This link sets the direction of one rover wheel. It joins two bought rod ends whose ball centres stand 130 mm apart in the middle setting. Both have male M6 threads of 1 mm pitch, which run from 14 to 36 mm from the ball's centre. One is right-hand and one left-hand, and each has a 3 mm jam nut.

The mechanic must be able to change the length in place, with both balls bolted down, from 8 mm shorter to at least 5 mm longer, and must see which end has the left-hand thread. Expect 450 N of push or pull when a wheel is struck. It hangs in the open, in dust and some damp. Yearly need: 200.

With opposite threads at its ends the link is a turnbuckle: one turn changes the length by 2 mm without undoing either ball.

I make the body 82 mm long. In the middle setting each rod end then enters 12 mm. The threads are 16 mm deep, so each end can go in 4 mm more, which is the 8 mm shorter. At 6 mm longer there are still 9 mm engaged, one and a half diameters.

It is 10 mm bar of 6061, which leaves 2 mm of wall around the M6. A shallow groove, 9.2 mm in diameter, marks the left-hand end. That is the weakest section, with 38 mm² outside the thread, and 450 N gives 12 MPa there.

A 3 mm cross hole in the middle takes a tommy bar for turning. The bar is cut, faced, drilled and tapped on the lathe, cross-drilled in a jig, and anodised.

CAD program (CadQuery, mm):

```python
"""Tie rod. The inner end, at z = 0, is tapped left-hand and the outer end right-hand."""

import cadquery as cq

PITCH = {2: 0.4, 2.5: 0.45, 3: 0.5, 4: 0.7, 5: 0.8, 6: 1, 8: 1.25, 10: 1.5}
LEAD_IN = 0.5
KINGPIN_Y = 159
TIE_M = 6
ROD_END_OUT = 24
ACKERMANN = 18
TIE_INNER_Y = 11
TIE_L = KINGPIN_Y - ACKERMANN - TIE_INNER_Y
TIE_D, STUD_THREAD = 10, 16  # a turnbuckle: 2 mm a turn, from 8 shorter to 6 longer
LEFT_MARK = (TIE_D - 0.8, 4, 6)  # the groove that marks the left-hand end: diameter, from, to


def blind_hole(d, depth):
    """A drilled hole with its point, from the origin along +z."""
    point = 0.3 * d
    return (
        cq.Workplane("XZ")
        .polyline([(0, 0), (d / 2, 0), (d / 2, depth), (0, depth + point)])
        .close()
        .revolve(360, (0, 0), (0, 1))
    )


def groove(d, z0, z1):
    """A turned groove about the z axis, down to that diameter."""
    return cq.Workplane("XY", origin=(0, 0, z0)).circle(d).circle(d / 2).extrude(z1 - z0)


TIE_BODY = TIE_L - 2 * ROD_END_OUT

tapped = blind_hole(TIE_M - PITCH[TIE_M], STUD_THREAD + 3).union(blind_hole(TIE_M, STUD_THREAD))

tie = (
    cq.Workplane("XY")
    .circle(TIE_D / 2)
    .extrude(TIE_BODY)
    .faces("<Z or >Z")
    .edges()
    .chamfer(LEAD_IN)
    .cut(tapped)
    .cut(tapped.mirror("XY", (0, 0, TIE_BODY / 2)))
    .cut(groove(*LEFT_MARK))
    .cut(cq.Workplane("XZ").center(0, TIE_BODY / 2).circle(3 / 2).extrude(TIE_D, both=True))  # for a tommy bar
)

result = tie
```
